A tray under a robot's mounting plate carries two sensor boxes and a cable run. Datum: the robot's centre and the plate's underside.
- The plate is 30 mm thick, its front edge at y = −222, bevelled 3 mm along the bottom. M6 threads in that edge: x = ±50 and ±150, 15 mm up. M12 threads underneath: (±180, −150).
- A bar from the plate offers one M6 at (555, −197).
- A riser 266 mm square and 20 mm thick passes through, with the robot's 270 mm foot under it.
- Boxes 214 mm wide and 80 mm deep hang at x = −31 (3 kg) and x = 640 (2 kg), fronts at y = −220. They are welded to the tray, and stay open below until it is screwed up. Their leads pass at y = −170 in grommets for 16 mm holes.
- A 54 mm hose seal at (116, −170), held by M5 screws at (90, −146) and (142, −194).
- A hose hanger on an M6 stud at (368, −130), 60 N.
- A cable cover takes M4 screws at x = 370, 520 and 670.
- Sparks from below. 40 a year.

The far box hangs well beyond the plate, so the tray must be stiff along its length and still light. I laser-cut it from 3 mm DC01 and fold up 35 mm flanges at the front and along the back of the overhang. From x = 345 mm on they make a channel 115 mm wide.

The front flange also covers the plate's 30 mm edge and takes its four M6 screws. The floor runs to x = 747, level with the far box's end. That box's middle is only 85 mm past the bar's screw, so 2 kg bends the sheet there with less than 2 N m.

Round the riser the floor is cut away 280 mm wide and left open at the back. The M4 holes go through both flanges in line, 26 mm above the tray's own underside. Two 0.8 mm slits divide the front flange into three lengths. The one at x = 338 lies just short of the back flange, so only the floor and a 7 mm lip carry there. Between the plate's M12 bolt and the bar's screw, the hanger's 60 N bends them with 4.7 N m. That is about 65 MPa at the lip, where DC01 bears 140.

The part in CadQuery (millimetres):

```python
"""Tray. Its underside is z = 0, 3 mm below the plate's; x and y start at the robot's centre."""

import cadquery as cq

CLEARANCE = {3: 3.4, 4: 4.5, 5: 5.5, 6: 6.6, 8: 9, 10: 11, 12: 13.5}
LEAD_D = 48  # the hose
FRONT, FRONT_SCREWS, SHEET, TRAY_HEIGHT = -225, (-150, -50, 50, 150), 3, 35
TRAY_HALF, TRAY_END, TRAY_BACK, TRAY_NECK, TRAY_WING, TRAY_NOTCH = 205, 747, -110, 330, -20, 140
TRAY_BOLTS, LEAD_OUTLET, HANGER_AT = [(-180, -150), (180, -150)], (116, -170), (368, -130)
LEAD_HOLE = LEAD_D + 6
OUTRIGGER_SCREW = (555, -197)
DUCT_SCREWS = (370, 520, 670)
THIN_SHEET = 2
TRAY_SEAMS = (TRAY_HALF, 338)
SEAM = 0.8
BOX_DEPTH = 80
BOX_FRONT = -220
NEAR_BOX_X = -31
FAR_BOX_X = 640
LASER_LEAD = 28

GLAND_SCREWS = [(-26, 24), (26, -24)]
NEAR_CABLE, FAR_CABLE = [(x, BOX_FRONT + BOX_DEPTH - THIN_SHEET - LASER_LEAD) for x in (NEAR_BOX_X, FAR_BOX_X)]
GROMMET = 16
FRONT_SCREW_Z = 15


def gland_screw_spots():
    return [(LEAD_OUTLET[0] + x, LEAD_OUTLET[1] + y) for x, y in GLAND_SCREWS]


TRAY_FLANGE_FROM, DUCT_SCREW_Z = TRAY_NECK + 15, 26


def tray_floor():
    """What stays flat, up to the bends."""
    front, back, notch = FRONT + 2 * SHEET, TRAY_BACK - 2 * SHEET, TRAY_NOTCH
    floor = (
        cq.Workplane("XY")
        .polyline([
            (-TRAY_HALF, front), (TRAY_END, front), (TRAY_END, back), (TRAY_FLANGE_FROM, back),
            (TRAY_FLANGE_FROM, back - 5), (TRAY_NECK, back - 5), (TRAY_HALF, TRAY_WING),
            (notch, TRAY_WING), (notch, 4 - notch), (-notch, 4 - notch), (-notch, TRAY_WING), (-TRAY_HALF, TRAY_WING),
        ])
        .close()
        .extrude(SHEET)
    )
    cuts = [
        ([LEAD_OUTLET], LEAD_HOLE),
        ([NEAR_CABLE, FAR_CABLE], GROMMET),
        ([HANGER_AT, OUTRIGGER_SCREW], CLEARANCE[6]),
        (TRAY_BOLTS, CLEARANCE[12]),
        (gland_screw_spots(), CLEARANCE[5]),
    ]
    for spots, d in cuts:
        floor = floor.pushPoints(spots).circle(d / 2).cutBlind(SHEET)
    return floor


def flange(start, end, y, inward):
    """An upright edge with its bend, from x = start to end; its outside is at y, and inward is the floor's side, 1 or -1."""
    inside, bend, lap = [y + inward * k * SHEET for k in (1, 2, 3)]
    return (
        cq.Workplane("YZ", origin=(start, 0, 0))
        .moveTo(y, TRAY_HEIGHT)
        .lineTo(y, 2 * SHEET)
        .tangentArcPoint((bend, 0), relative=False)
        .lineTo(lap, 0)
        .lineTo(lap, SHEET)
        .lineTo(bend, SHEET)
        .tangentArcPoint((inside, 2 * SHEET), relative=False)
        .lineTo(inside, TRAY_HEIGHT)
        .close()
        .extrude(end - start)
    )


seams = (
    cq.Workplane("XY", origin=(0, FRONT, 2 * SHEET + 1))
    .pushPoints([(x, 0) for x in TRAY_SEAMS])
    .box(SEAM, 4 * SHEET, TRAY_HEIGHT, centered=(True, True, False))
)

tray = (
    tray_floor()
    .union(flange(-TRAY_HALF, TRAY_END, FRONT, 1))
    .union(flange(TRAY_FLANGE_FROM, TRAY_END, TRAY_BACK, -1))
    .cut(seams)
    .copyWorkplane(cq.Workplane("XZ", origin=(0, FRONT, 0)))
    .pushPoints([(x, SHEET + FRONT_SCREW_Z) for x in FRONT_SCREWS])
    .circle(CLEARANCE[6] / 2)
    .cutBlind(-SHEET)
    .pushPoints([(x, DUCT_SCREW_Z) for x in DUCT_SCREWS])
    .circle(CLEARANCE[4] / 2)
    .cutBlind(-(TRAY_BACK - FRONT))
)

result = tray
```
